- Beds the emptying fan of a robot vacuum's dock, so that its vibration doesn't pass straight into the plastic frame.
- The fan weighs 850 g, stands upright and has a flat round base of 50 mm.
- Below it, on the same axis, an upright ring of the frame (36.2 inside, 39.8 outside) ends 4 mm under the base.
- A sleeve of the frame, 50.5 inside, surrounds the base and keeps the fan central.
- A soft seal presses lightly on the fan's top and can follow it about 1 mm down.
- Dry, warm, somewhat dusty air.
- 30,000 a year.

The fan must rest on something soft, in a gap of 4 mm. A flat foam washer does that, and a steel-rule die cuts it from 4 mm sheet in one stroke.

The outside is 49 mm, which leaves 0.75 mm all round in the 50.5 sleeve, so the washer drops in without folding. The bore is 20 mm. The ring below starts at 36.2, so 8 mm of foam still reaches inward past it and the ring can't slip off the edge.

The fan's 8.3 N rests on the ring's end, π/4 × (39.8² − 36.2²) = 215 mm², which is 39 kPa. The seal on top adds to it: a foam ring, 36 inside and 60 outside, squeezed from 4.5 to 3 mm. Soft foam then presses with some 5 kPa, which on 1810 mm² is 9 N. Together that is 17.3 N, or about 80 kPa on the ring's end. The foam grade must carry that for years without sinking more than the 1 mm that the upper seal can follow. The washer is glued to the fan's base, so both go in together.

The part in build123d (millimetres):

```python
"""Blower cushion."""

import math
from build123d import *

DRAFT = 0.6  # least draft of a moulded face
ORIGIN = ((0, 0),)


def discs(d, places=ORIGIN, bore=0):
    with BuildSketch() as sketch:
        with Locations(*places):
            Circle(d / 2)
            if bore:
                Circle(bore / 2, mode=Mode.SUBTRACT)
    return sketch.sketch


def prism(sketch, z0, z1, draft=DRAFT, on=Plane.XY):
    """The sketch extruded from z0 to z1 on a plane, narrowing by the draft."""
    way, solids = math.copysign(1, z1 - z0), []
    for face in sketch.faces():
        solid = Solid.extrude(face.moved(Location((0, 0, z0))), (0, 0, z1 - z0))
        if draft:
            walls = [f for f in solid.faces() if abs(f.normal_at().Z) < 0.5]
            solid = solid.draft(walls, Plane((0, 0, z0), z_dir=(0, 0, way)), draft)
        solids.append(on.from_local_coords(solid))
    return solids[0] if len(solids) == 1 else Compound(solids)


def pad(sketch, z0, z1, draft=DRAFT, on=Plane.XY):
    add(prism(sketch, z0, z1, draft, on))


with BuildPart() as cushion:
    pad(discs(49, bore=20), 0, 4, 0)

result = cushion.part
```
